The wagging tail of a plush puppy needs its fur. Yearly need: 500,000.

Datum: a point on the upright wagging axis, 84 mm above the floor; the tail's own line leans back from there at 60° from upright.

- Core: a soft blade 2.8 mm thick and nearly 17 mm wide fore and aft, reaching about 50 mm along that line. At its root is a hub up to 8.4 mm across, with an 8 mm steel pin through it that must not work out.
- The puppy's rump falls rearward at roughly 34° and passes about 4.4 mm below the datum, measured square to that slope.
- The tail swings 20° to each side and should not show its core or drag on the rump.
- It should look short, plump and blunt.
- Children pull on it; it is wiped clean.

For a plump look I make the sleeve nearly round, about 23 mm by 22 mm over most of its length, and close it in a blunt tip 54 mm along the tail's line. It is short plush, 3 mm with its pile, cut and sewn as a bag.

That leaves an inside about 17 mm wide fore and aft and 16 mm sideways, so the blade just fills it fore and aft. The fit alone does not hold it: a soft, nearly round bag can turn on a flat blade, or be pulled off it and bare the pin. So the sleeve is glued to both edges of the blade, some 220 mm² in all. A pull of 90 N loads that glue with about 0.4 N/mm²; whether it holds plush to so soft a blade must still be tried. Sideways there is room, and the blade can fold.

The open end is cut at a slant, not square to the tail. Its hem lies in a plane that falls rearward at 34° and passes 2.4 mm from the datum, so it runs along the rump with a gap of about 2 mm while the tail points straight back. The wag needs that much: at 20° one side of the hem comes down to about 0.4 mm from the rump's pile. With the hem at 3.6 mm from the datum the gap would be only 0.8 mm, and that side would dip about 0.7 mm into the pile and drag. The hem still reaches 3 mm past the pin. The hub's front edge stands past the hem by about 1.2 mm, well inside the fur. The blade does worse: its lower front corner lies nearly 13 mm ahead of the datum and 1 mm above it, so it sticks out about 3.9 mm past the hem, where it shows and digs over 1 mm into the rump's pile. I ask the blade's designer to cut that corner off at the hem's slant, 1.4 mm below the datum measured square to the cut, so that the blade ends 1 mm inside the sleeve. Without that cut the tail still shows its core and drags. A square hem would dig into the rump on one side and bare the hub on the other.

The sleeve reaches down over the hub and covers both ends of the pin, which shuts it in for as long as the glue holds.

CAD program (CadQuery, mm):

```python
"""Tail sleeve. The origin is the brief's datum, but the part is drawn turned by 34 degrees, so that its hem is level:
X runs rearward along the hem, Y up and square to it, Z to the puppy's left. The tail's line leans 26 degrees from Y."""

import math
from functools import cache
from itertools import pairwise
import cadquery as cq


def polar(centre, radius, angle):
    return (centre[0] + radius * math.cos(math.radians(angle)), centre[1] + radius * math.sin(math.radians(angle)))


TAIL_FORM = (  # from root to tip
    (-20, -1, -1, 0, 0, 2),
    (-14, -9, 7, -8, 8, 2),
    (-1, -12.5, 10, -10, 10, 2),
    (15, -12, 11, -11, 11, 2),
    (30, -12, 10, -11, 11, 2),
    (44, -12, 6, -9, 9, 2),
    (54, -4, -4, 0, 0, 2),
)
TAIL_LEAN = 60  # back from its upright shaft: the tip wags 15 to each side
PLUSH = 3  # short white plush with its pile, drawn smooth
TAIL_HEM = -2.4  # high enough to clear the rump's pile at 20 degrees of wag
TAIL_SLANT = 34  # of the hem, which follows the rump
SHELL_DRAFT = 1.5


@cache
def course(rows):
    """Steps between the rows, and slopes that never overshoot them and round off both tips."""
    steps = [math.hypot(b[0] - a[0], max(abs(v - u) for u, v in zip(a[1:5], b[1:5]))) for a, b in pairwise(rows)]
    rates = [[(v - u) / step for u, v in zip(a, b)] for (a, b), step in zip(pairwise(rows), steps)]
    between = [[2 * p * q / (p + q) if p * q > 0 else 0 for p, q in zip(a, b)] for a, b in pairwise(rates)]
    first, last = ([0, *(1.15 * v for v in rate[1:])] for rate in (rates[0], rates[-1]))
    return steps, [first, *between, last]


@cache
def row_at(rows, share):
    """The row at that share of the way from tip to tip."""
    steps, slopes = course(rows)
    run, k = share * sum(steps), 0
    while k < len(steps) - 1 and run > steps[k]:
        run, k = run - steps[k], k + 1
    t, step = run / steps[k], steps[k]
    return [
        (1 + 2 * t) * (1 - t) ** 2 * a + t * (1 - t) ** 2 * step * p + t * t * (3 - 2 * t) * b + t * t * (t - 1) * step * q
        for a, b, p, q in zip(rows[k], rows[k + 1], slopes[k], slopes[k + 1])
    ]


def on_form(rows, share, turn, side):
    """A point of a form; turn runs from 0 to 180 over one side of the parting plane, from which it leans in."""
    along, low, high, below, above, power = row_at(rows, share)
    across, up = polar((0, 0), 1, turn)
    full = (abs(across) ** power + abs(up) ** power) ** (-1 / power)
    depth = full * up * (above if side > 0 else below)
    lean = math.tan(math.radians(SHELL_DRAFT)) * depth * side
    along, width = along + lean * (1 - 2 * share) ** 3, (low + high) / 2 + full * across * ((high - low) / 2 - lean)
    return cq.Vector(width, along, depth)


@cache
def outward(rows, share, turn, side):
    here = on_form(rows, share, turn, side)
    way = (on_form(rows, share + 0.001, turn, side) - here).cross(on_form(rows, share, turn + 0.1, side) - here)
    return way.normalized() * side


def rib_line(rows, share, side, inset, tip):
    """Half a section, moved in by inset."""
    turns = range(0, 181, 10)
    points = [on_form(rows, share, t, side) - outward(rows, share, t, side if t % 180 else 1) * inset for t in turns]
    if tip:
        points = [cq.Vector(p.x, points[0].y, p.z) for p in points]
    rims = [abs(points[0].z), abs(points[-1].z)]
    points = [p + cq.Vector(0, 0, side * rims[t > 90] * (1 - math.sin(math.radians(t)))) for p, t in zip(points, turns)]
    points[0], points[-1] = (cq.Vector(p.x, p.y, 0) for p in (points[0], points[-1]))
    return cq.Edge.makeSpline(points, parameters=[float(t) for t in turns])


def body(rows, inset=0):
    """A form as one smooth solid, inset from the fur's outside."""
    length, count = sum(course(rows)[0]), 34
    start, sections = 2.5 / length, []
    for k in range(count):
        even = k / (count - 1)
        share = start + (1 - 2 * start) * (0.3 * even + 0.7 * math.sin(math.pi / 2 * even) ** 2)  # closer toward the tips
        lines = [rib_line(rows, share, s, inset, k in (0, count - 1)) for s in (1, -1)]
        sections.append(cq.Wire.assembleEdges(lines))
    return cq.Workplane(obj=cq.Solid.makeLoft(sections))


def whole_skin(rows):
    return body(rows).cut(body(rows, PLUSH))


above_hem = cq.Workplane("XY").box(100, 100, 100).translate((0, TAIL_HEM + 50, 0))
sleeve = whole_skin(TAIL_FORM).rotate((0, 0, 0), (0, 0, 1), TAIL_SLANT - TAIL_LEAN).intersect(above_hem)

result = sleeve
```
